Please design the front end plate of a small servo motor. It bolts the motor to the machine and holds the front bearing. Datum: shaft axis and mounting face, z rearward.

- Machine: NEMA 23, 57.2 mm square, pilot 38.1 × 1.6, four 5.54 holes on a 47.15 square.
- Bearing: 26 outside, 8 wide, z 1.6 to 9.6. It must not move either way. A clip spinning ahead of it sweeps 16.2 diameter.
- Body: front face at z 8.4, bore 52.05.
- Winding: starts at z 10.9, bore 39. The rotor starts at z 20.
- Four 4-40 case screws run at (-16.2, 23.8) and each quarter turn. Nothing but the pilot may stand proud of the mounting face.

Loads: 107 N radial and 30 N forward at the bearing, 2 N m about the axis. Indoors, dusty. We need 1,000 a year.

The bearing must sit true to the body, so its 26.02 mm pocket and the 52.0 mm spigot are turned in one chucking. The outline and face are milled from 6061, which needs no casting tool at 1,000 a year.

The bearing rests against a shoulder round a 20 mm opening, which clears the spinning clip by 1.9 mm. Behind it a 27.2 × 1.3 mm groove takes a standard circlip. The clip is 1.2 mm thick and by itself would let the ring move 0.1 mm or a little more, so the ring is also bonded into the pocket with retaining compound, pressed against the shoulder while it cures. The compound stops the play and the clip backs it up. The groove lies behind the 8.4 mm plate, so a 33 mm boss carries the pocket back to z 13. The boss clears the winding's bore by 3 mm.

The case screws' heads are 2.84 mm high and sink into counterbores 5 mm deep, which leaves 3.4 mm of metal under them. The machine's bolt holes are drilled 5.6 mm and countersunk at the back.

The part in CadQuery (millimetres):

```python
"""Front flange."""

import math
import cadquery as cq

LEAD_IN = 0.5
EDGE_BREAK = 0.3
UNC4_CLEAR, UNC4_COUNTERBORE = 3.2, 4.9
FRAME = 57.2
FLANGE_T, FLANGE_CORNER = 8.4, 1.6
PILOT_D, PILOT_H = 38.1, 1.6
BOLT_SQUARE, BOLT_D = 47.15, 5.6  # 5.54 holes take the next stock drill
CASE_SCREW_AT = (-16.2, 23.8)
CASE_SCREW_SINK = 5
STATOR_BORE = 52.05
SPIGOT_L, SPIGOT_PLAY = 2, 0.05
FRONT_BEARING = (10, 26, 8, 15.1)
X_FRONT_BEARING = 1.6
POCKET_PLAY = 0.02
FRONT_OPENING, FRONT_BOSS_D, X_FRONT_BOSS = 20, 33, 13
BORE_GROOVE_D = 27.2
BORE_GROOVE_W = 1.3


def polar(radius, angle):
    return radius * math.cos(math.radians(angle)), radius * math.sin(math.radians(angle))


def square(side):
    return [(sx * side / 2, sy * side / 2) for sx, sy in ((1, 1), (-1, 1), (-1, -1), (1, -1))]


CASE_SCREWS = [polar(math.hypot(*CASE_SCREW_AT), math.degrees(math.atan2(*CASE_SCREW_AT[::-1])) + 90 * k) for k in range(4)]


def disc(diameter, z, height):
    """A cylinder about the axis, rising from height z."""
    return cq.Workplane("XY", origin=(0, 0, z)).circle(diameter / 2).extrude(height)


FRONT_SPIGOT_D = STATOR_BORE - SPIGOT_PLAY
FRONT_POCKET_D = FRONT_BEARING[1] + POCKET_PLAY
X_FRONT_SHOULDER = X_FRONT_BEARING + FRONT_BEARING[2]

flange = (
    cq.Workplane("XY")
    .rect(FRAME, FRAME)
    .extrude(FLANGE_T)
    .edges("|Z")
    .fillet(FLANGE_CORNER)
    .faces("|Z")
    .edges()
    .chamfer(EDGE_BREAK)
    .union(disc(PILOT_D, -PILOT_H, PILOT_H))  # NEMA 23 pilot
    .union(disc(FRONT_SPIGOT_D, FLANGE_T, SPIGOT_L).faces(">Z").edges().chamfer(EDGE_BREAK))
    .union(disc(FRONT_BOSS_D, FLANGE_T, X_FRONT_BOSS - FLANGE_T))
    .cut(disc(FRONT_OPENING, -PILOT_H, PILOT_H + X_FRONT_BOSS))
    .cut(disc(FRONT_POCKET_D, X_FRONT_BEARING, X_FRONT_BOSS))
    .cut(disc(BORE_GROOVE_D, X_FRONT_SHOULDER, BORE_GROOVE_W))
)
flange = flange.faces("<Z").edges().chamfer(EDGE_BREAK)
flange = flange.faces(">Z").edges().chamfer(LEAD_IN)

# NEMA 23 bolt holes
flange = (
    flange.copyWorkplane(cq.Workplane("XY", origin=(0, 0, FLANGE_T)))
    .pushPoints(square(BOLT_SQUARE))
    .cskHole(BOLT_D, BOLT_D + 2 * LEAD_IN, 90)
)

case_screws = cq.Workplane("XY").pushPoints(CASE_SCREWS)
flange = flange.cut(case_screws.circle(UNC4_CLEAR / 2).extrude(FLANGE_T))
case_screws = cq.Workplane("XY").pushPoints(CASE_SCREWS)
flange = flange.cut(case_screws.circle(UNC4_COUNTERBORE / 2).extrude(CASE_SCREW_SINK))

result = flange
```
